Where a lift shaft leaves the side of a crawler's hull, two lip seals lie in a bore. This cap keeps them there.

Distances run outward from the hull's side face.

- Seal bore: 19 mm; the outer seal ends 1 mm below the face.
- Shaft: 10 mm, swinging 55 degrees. The cap must not touch it.
- Four M2.5 threads on a 25 mm circle, at the diagonals.
- The hull is cut back round the shaft to a diameter of 33 mm.
- A link moves past, its face 5.2 mm out.
- Load: the hull's air at 0.5 bar pushes the seals outward with about 10 N.
- Sewage, grit and knocks; removed for each change of seals. 400 a year.

With only 10 N behind the seals, room and wear decide the shape. The cap is a disc of 303, turned and parted from bar, then drilled; stainless, because it has to come off again after service in sewage.

A spigot of 18.95 mm, 1 mm long, centres it in the seal bore and stops the outer seal. The bore is 10.5 mm, 0.25 mm clear of the shaft all round.

The disc is 32 mm across and 4.5 mm thick, which leaves 0.7 mm to the moving link. No screw head may stand out into that gap, so the heads sit in counterbores 2.7 mm deep, with 1.8 mm of metal under them. The outer edge has a small chamfer.

CAD program (CadQuery, mm):

```python
"""Shaft cap."""

from math import cos, radians, sin
import cadquery as cq

CLEARANCE = {1.6: 1.8, 2: 2.4, 2.5: 2.9, 3: 3.4, 4: 4.5, 5: 5.5, 6: 6.6, 8: 9}
PILOT = 0.05  # off a spigot
BEARINGS = {"6002": (15, 32, 9), "6901": (12, 24, 6), "608": (8, 22, 7), "6800": (10, 19, 5), "6700": (10, 15, 4), "6802": (15, 24, 5), "6902": (15, 28, 7), "6804": (20, 32, 7)}  # ISO 15
COVER_W = 92
PIVOT_D = 10
CAP_D = 32
CAP_T = 4.5
CAP_PCD = 25
LIFT_BEARING_OUT = 34
LIFT_SEAL = (10, 19, 3)


def polar(r, angle):
    return r * cos(radians(angle)), r * sin(radians(angle))


def bolt_circle(pcd, count=4):
    """Four holes stand at the diagonals, two on the Y axis."""
    return [polar(pcd / 2, (k + 0.5) * 360 / count) for k in range(count)]


spigot, bore = COVER_W / 2 - LIFT_BEARING_OUT - BEARINGS["6800"][2] - 2 * LIFT_SEAL[2], PIVOT_D + 0.5
pilot = cq.Workplane("XY").circle((LIFT_SEAL[1] - PILOT) / 2).extrude(-spigot).faces("<Z").edges().chamfer(0.3)
cap = (
    cq.Workplane("XY")
    .circle(CAP_D / 2)
    .extrude(CAP_T)
    .faces(">Z")
    .edges()
    .chamfer(0.4)
    .union(pilot)
    .faces(">Z")
    .workplane(origin=(0, 0, CAP_T))
    .hole(bore)
    .faces(">Z")
    .workplane(origin=(0, 0, CAP_T))
    .pushPoints(bolt_circle(CAP_PCD))
    .cboreHole(CLEARANCE[2.5], 5, 2.7)
)

result = cap
```
